- Joins the upper tube of a garden stake to the lower half, and is screwed in by hand.
- All heights are from the joint's face, z = 0, on the stake's axis.
- Upper tube: stainless 304, 8 mm outside, 7 mm bore, starting at z = +4.5. Rain runs down inside it and leaves through a 1.5 mm hole centred at z = +11, which must keep working.
- Lower half: an 8 mm face at z = 0 with a 5.5 mm bore down to −7.5, its mouth chamfered 0.4 mm, then an M5 × 0.8 thread down to −15.
- A 4 N gust on the ornament, 327 mm above the joint, may come from any side.
- 3,000 a year, outdoors all year.

The gust bends the joint with 4 × 327 = 1,310 N mm. A plain M5 stud would carry that at the relief behind its thread, 3.9 mm thick: 1,310 / 5.82 = 225 MPa, above the yield of 304. The 5.5 mm bore lets me put a plain pilot there instead, 5.45 mm thick and 7 mm long. It takes 1,310 / 15.9 = 82 MPa, and a 0.4 mm radius eases its root.

Below the pilot come a 1.6 mm relief and 6.4 mm of M5 thread with a 0.5 mm end chamfer. Tightened only by hand, a bare thread could work loose in the gusts, so once turned, this one gets a nylon locking patch. The patch leaves the first two turns bare, so that the thread still starts by hand. Above the pilot, an 8 mm collar, 4.5 mm long, butts on the lower half, and a 6.9 mm spigot enters the tube by 6 mm. It ends at z = +10.5, beside the drain, so hardly any water stands on it.

I turn it from 304 bar, which welds to the tube at the collar.

The model, in CadQuery:

```python
"""Stud."""

import cadquery as cq

WELD_GAP = 0.1
TUBE_D = 8
TUBE_WALL = 0.5
TUBE_BORE = TUBE_D - 2 * TUBE_WALL
COLLAR_L, CHAMFER = 4.5, 0.3
SPIGOT_D = TUBE_BORE - WELD_GAP
STUD_D = 5  # M5, with a nylon locking patch on the thread
STUD_L = 15
STUD_CHAMFER = 0.5
UNDERCUT_D = 3.9
UNDERCUT_L = 1.6
PILOT_BORE, PILOT_L, PILOT_R = 5.5, 7, 0.4  # a plain pilot ahead of the thread takes the stake's bending
PILOT_D = PILOT_BORE - 0.05
STUD_SPIGOT_L = 6


def coupling_half(length):
    """A collar on z = 0 with the spigot that enters its tube."""
    return (
        cq.Workplane("XY")
        .circle(TUBE_D / 2)
        .extrude(COLLAR_L)
        .faces(">Z")
        .workplane()
        .circle(SPIGOT_D / 2)
        .extrude(length - COLLAR_L)
        .faces("<Z or >Z")
        .edges()
        .chamfer(CHAMFER)
    )


stud = (
    cq.Workplane("XY", origin=(0, 0, -STUD_L))
    .circle(STUD_D / 2)
    .extrude(STUD_L - PILOT_L - UNDERCUT_L)
    .faces("<Z or >Z")
    .edges()
    .chamfer(STUD_CHAMFER)
    .faces(">Z")
    .workplane()
    .circle(UNDERCUT_D / 2)
    .extrude(UNDERCUT_L)
    .faces(">Z")
    .workplane()
    .circle(PILOT_D / 2)
    .extrude(PILOT_L)
    .union(coupling_half(COLLAR_L + STUD_SPIGOT_L))
)

# the corner between the pilot and the collar
corner = cq.selectors.BoxSelector(
    (-SPIGOT_D / 2, -SPIGOT_D / 2, -0.1),
    (SPIGOT_D / 2, SPIGOT_D / 2, 0.1),
    boundingbox=True,
)
result = stud.edges(corner).fillet(PILOT_R)
```
